A 936 kg traction battery stands on a tray in a driverless truck. Two identical pieces keep its foot from sliding off the open front edge, and a fitter removes them whenever the battery is changed.

Heights are from the tray's top face:
- The tray's edge is 19 mm thick. It has two M10 threads, 35 mm each side of the piece's centreline and 9.5 mm down.
- The battery's front face is flush with that edge. It has one M10 thread on the centreline, 60 mm up.
- The battery is 1223 mm wide and the tray's sides are 1230 mm apart, so it can stand 3.5 mm to either side of its middle.
- Emergency braking pushes the battery forward with 1.8 kN, shared by the two.
- Dry, indoors; 300 a year.

All three threads lie in one plane, so a flat plate joins them without a bend. It is laser-cut from 6.35 mm S235 and painted.

The foot is 110 mm wide, to take the two tray screws 70 mm apart. Above the tray it tapers to 50 mm round the single battery screw. The plate is 112 mm high. The two lower holes are 11 mm, which gives each screw 0.5 mm of play each way. That is too little for the upper one: with the battery 3.5 mm to one side, a round 11 mm hole misses its thread by 3 mm, more than shifting the plate on its tray screws wins back. So the upper hole is a level slot, 11 mm high and 18 mm long, which gives its screw 4 mm each way. The screw's head is 16 mm across and would catch only 2.5 mm of plate above and below the slot, so a 30 mm washer goes under it.

If the upper screw alone brings in 0.9 kN, the bending at the tray screws is 900 x 69.5 = 62,600 N mm. The plate there is 110 - 22 = 88 mm wide net, and the stress is 106 MPa. Mild steel is enough.

A fitter undoes three screws from the front and lifts the piece away.

The part in build123d (millimetres):

```python
"""Battery restraint. Heights (z) run from the floor; the tray's top face is at z = 305."""

from build123d import *

T6 = 6.35
T19 = 19.05
CLEAR = {3: 3.4, 4: 4.5, 5: 5.5, 6: 6.6, 8: 9, 10: 11, 12: 13.5, 16: 17.5, 20: 21}
BATTERY_Z = 305
RESTRAINT_LOW = ((-35, BATTERY_Z - T19 / 2), (35, BATTERY_Z - T19 / 2))
RESTRAINT_HIGH = (0, 365)
HIGH_SLOT = 18  # overall length; the battery can stand 3.5 to either side


def shape(plane, *points):
    """A face through (u, v) corners; a third number rounds that corner."""
    with BuildSketch() as sketch:
        Polygon(*(p[:2] for p in points), align=None)
        for u, v, radius in (p for p in points if len(p) > 2):
            fillet(sketch.vertices().sort_by_distance((u, v, 0))[0], radius)
    face = sketch.sketch.face()
    return plane * (face if face.normal_at().Z > 0 else -face)


def both_ways(*points):
    """A whole outline from its right half."""
    return [*points, *((-p[0], *p[1:]) for p in reversed(points))]


def flat(plane, t, points, mode=Mode.ADD):
    extrude(shape(plane, *points), t, mode=mode)


def rod(d, z0, z1, spots=((0, 0),), plane=Plane.XY, mode=Mode.ADD):
    with Locations(plane.offset((z0 + z1) / 2)), Locations(*spots):
        Cylinder(d / 2, z1 - z0, mode=mode)


def drill(plane, d, spots=((0, 0),), depth=60):
    rod(d, -depth, depth, spots, plane, Mode.SUBTRACT)


with BuildPart() as p:
    flat(Plane.XZ, T6, both_ways((55, 278, 6), (55, 315), (25, 390, 15)))
    drill(Plane.XZ, CLEAR[10], RESTRAINT_LOW)
    with BuildSketch(Plane.XZ):
        with Locations(RESTRAINT_HIGH):
            SlotOverall(HIGH_SLOT, CLEAR[10])
    extrude(amount=T6, mode=Mode.SUBTRACT)

result = p.part
```
